- The end of a robot arm: tools bolt to one side, and a small circuit board lives inside.
- Datum: centre of the tool face. Heights run toward the arm; angles are seen from the arm, from the socket at 0°.
- Tool face to ISO 9409-1-50-4-M6, with its pin hole at 0°.
- Arm side: a Ø85 sleeve meets it at 29 mm height and centres it by a Ø64 spigot, 4 mm long. The sleeve has six M3 threads on a 74 mm circle from 30°, and a 3.05 mm dowel hole at 120°. This seam must be sealed.
- Board: Ø60, underside at 16 mm height, on four spacers, Ø5 and 4 mm long, with M2.5 screws on a 53 mm circle from 20°.
- Socket: M8 × 1, axis 19 mm up, facing outward.
- Torque of 86 N m in a hard stop; 5 kg tools; IP65.
- Yearly need: 500.

ISO 9409 fixes the front: a Ø63 rim, a Ø31.5 recess 6 mm deep, four M6 threads and a 6 mm pin hole. Behind it the part becomes a cup for the board. It is turned from 6061 bar in two clampings, one from each end. The second is trued on the Ø64 bore, so that rim and recess share its axis. Then it is drilled from both ends, milled and tapped at the side for the socket, and anodised.

The bore is 16 mm deep, and its floor lies 13 mm above the tool face. That leaves the M6 holes blind, so they don't leak. The spacers stand in seats 1 mm deep, which holds the board 3 mm clear. A Ø42 pocket, 3 mm deep, lies under its middle and leaves 4 mm of floor over the recess.

Six M3 screws enter from the tool side beside the Ø63 rim, with sunk heads. Of class 12.9 and tightened to 2.8 kN each, they hold 93 N m at a friction of 0.15, above the 86 N m asked. A step at the bore's mouth takes the O-ring. The side has a flat for the socket, with about 8.5 mm of thread behind it.

CAD program (FreeCAD, mm):

```python
"""Tool flange. Z runs toward the arm, and the tool face lies at Z = -48."""

import math
import FreeCAD as App
import Part
from FreeCAD import Vector

LEAD_IN, EDGE = 0.5, 0.3
DOWEL_D = 3
DOWEL_IN = 4.5
CORD = 1
SQUEEZE = 0.2
GLAND_W = 1.3
FLANGE_D, FLANGE_SEAM, FLANGE_END, FLANGE_FACE = 85, -19, -43, -48
ISO_RIM, ISO_RECESS, ISO_RECESS_DEPTH, ISO_PCD, ISO_PIN = 63, 31.5, 6, 50, 6  # ISO 9409-1-50-4-M6
FLANGE_DOWEL_ANGLE = 120
BOARD_POCKET = 42
FLANGE_BORE = 64
FLANGE_PCD = 74
FLANGE_FLOOR = -35
TOOL_BOARD_PCD = 53
TOOL_SPACER_D = 5
TOOL_SPACER_IN = 1
PORT_Z, PORT_FLAT, PORT_H = -29, 40.5, 11
PITCH = {2: 0.4, 2.5: 0.45, 3: 0.5, 4: 0.7, 5: 0.8, 6: 1, 8: 1.25, 20: 1.5}
CLEARANCE = {2: 2.4, 2.5: 2.9, 3: 3.4, 4: 4.5, 5: 5.5, 6: 6.6, 8: 9, 10: 11}
COUNTERBORE = {2.5: 5, 3: 6, 4: 7.5, 5: 9, 6: 11, 8: 14, 10: 18}
DRILL_POINT = 140
FLIP = App.Rotation(Vector(1, 0, 0), 180)


class Holes:
    """Equal holes. Each place is a mouth, with +Z out of the metal."""

    def __init__(self, kind, places, d, depth, through=True, counterbore=(), pitch=0):
        self.kind = kind  # drill, tap or ream
        self.places = places
        self.d = d
        self.depth = depth
        self.through = through
        self.counterbore = counterbore  # diameter, depth
        self.pitch = pitch

    @property
    def drill_d(self):
        return {"tap": round(self.d - self.pitch, 2), "ream": round(self.d - 0.2, 1)}.get(self.kind, self.d)

    @property
    def drill_depth(self):
        """The full diameter of the drill reaches this deep."""
        return self.depth + {"tap": 2 * self.pitch, "ream": 0.6}.get(self.kind, 0) * (not self.through)


def clear(places, m, depth, counterbore):
    return Holes("drill", places, CLEARANCE[m], depth, counterbore=(COUNTERBORE[m], counterbore))


def tapped(places, m, depth, through=False, pitch=0, counterbore=()):
    """A blind thread runs two pitches past the depth that its screw takes."""
    pitch = pitch or PITCH[m]
    return Holes("tap", places, m, depth + 2 * pitch * (not through), through, counterbore, pitch)


def reamed(places, d, depth):
    return Holes("ream", places, d, depth, through=False)


def spot(r, angle, z=0):
    return Vector(r * math.cos(math.radians(angle)), r * math.sin(math.radians(angle)), z)


def bolt_circle(count, pcd, z, start=0, way=1):
    """Places on a circle about Z, facing +Z or -Z."""
    turn = FLIP if way < 0 else App.Rotation()
    return [App.Placement(spot(pcd / 2, start + 360 * k / count, z), turn) for k in range(count)]


def chamfered(points):
    """Outline in the XZ plane, whose points are diameter, height and perhaps a chamfer."""
    flat, out = [Vector(p[0] / 2, 0, p[1]) for p in points], []
    for k, (point, here) in enumerate(zip(points, flat)):
        sides = (flat[k - 1], flat[(k + 1) % len(flat)])
        out += [here + (side - here).normalize() * point[2] for side in sides] if len(point) > 2 else [here]
    return out


def turned(points):
    """The solid that the outline makes when revolved about Z."""
    outline = chamfered(points)
    face = Part.Face(Part.makePolygon(outline + [outline[0]]))
    return face.revolve(Vector(0, 0, 0), Vector(0, 0, 1), 360)


def gland(cord):
    """Width and depth of an O-ring's groove."""
    return GLAND_W * cord, (1 - SQUEEZE) * cord


def hole_tool(h):
    """What one hole takes out of the metal, from a little above its mouth."""
    over = 2 if h.d >= 8 else 0.1
    if h.counterbore:
        side = [(h.counterbore[0], over), (h.counterbore[0], -h.counterbore[1]), (h.d, -h.counterbore[1])]
    else:
        side = [(h.d, over)]
    if h.through:
        side += [(h.d, -h.depth - 0.1), (0, -h.depth - 0.1)]
    else:
        point = h.drill_d / 2 / math.tan(math.radians(DRILL_POINT / 2))
        side += [(h.d, -h.depth), (h.drill_d, -h.depth), (h.drill_d, -h.drill_depth), (0, -h.drill_depth - point)]
    return turned([(0, over), *side])


def cut_holes(part, patterns):
    """Cuts each pattern of holes into the part."""
    for holes in patterns.values():
        tool = hole_tool(holes)
        part = part.cut([tool.transformed(place.toMatrix()) for place in holes.places])
    return part


def tool_board_places(z):
    return bolt_circle(4, TOOL_BOARD_PCD, z, 20)


def flange_places(z):
    return bolt_circle(6, FLANGE_PCD, z, 30, -1)


def flange_dowel(z, way):
    return bolt_circle(1, FLANGE_PCD, z, FLANGE_DOWEL_ANGLE, way)


def tool_flange_section():
    """Rim, recess and face to ISO 9409-1-50-4-M6."""
    floor, (width, depth) = FLANGE_FACE + ISO_RECESS_DEPTH, gland(CORD)
    step = FLANGE_BORE + 2 * width
    return [(0, floor), (ISO_RECESS, floor), (ISO_RECESS, FLANGE_FACE, LEAD_IN), (ISO_RIM, FLANGE_FACE, LEAD_IN), (ISO_RIM, FLANGE_END), (FLANGE_D, FLANGE_END, LEAD_IN),
            (FLANGE_D, FLANGE_SEAM, EDGE), (step, FLANGE_SEAM), (step, FLANGE_SEAM - depth), (FLANGE_BORE, FLANGE_SEAM - depth, EDGE),
            (FLANGE_BORE, FLANGE_FLOOR), (BOARD_POCKET, FLANGE_FLOOR), (BOARD_POCKET, FLANGE_FLOOR - 3), (0, FLANGE_FLOOR - 3)]


def iso_places(z):
    return bolt_circle(4, ISO_PCD, z, 45, -1)


PORT = App.Placement(Vector(PORT_FLAT, 0, PORT_Z), App.Rotation(Vector(0, 1, 0), 90))


def tool_flange_holes():
    return {"tool screws": tapped(iso_places(FLANGE_FACE), 6, 7),
            "tool pin": reamed(bolt_circle(1, ISO_PCD, FLANGE_FACE, 0, -1), ISO_PIN, 6),
            "flange screws": clear(flange_places(FLANGE_END), 3, FLANGE_SEAM - FLANGE_END, 4),
            "flange dowel": reamed(flange_dowel(FLANGE_SEAM, 1), DOWEL_D, DOWEL_IN),
            "board screws": tapped(tool_board_places(FLANGE_FLOOR), 2.5, 5.5, counterbore=(TOOL_SPACER_D + 0.2, TOOL_SPACER_IN)),
            "socket": tapped([PORT], 8, PORT_FLAT - FLANGE_BORE / 2 + 0.3, through=True, pitch=1)}


flange = turned(tool_flange_section())
port_flat = Part.makeBox(PORT_H, FLANGE_D, 5, Vector(-PORT_H / 2, -FLANGE_D / 2, 0))
flange = flange.cut(port_flat.transformed(PORT.toMatrix()))
flange = cut_holes(flange, tool_flange_holes())

result = flange.removeSplitter()
Part.show(result)
```
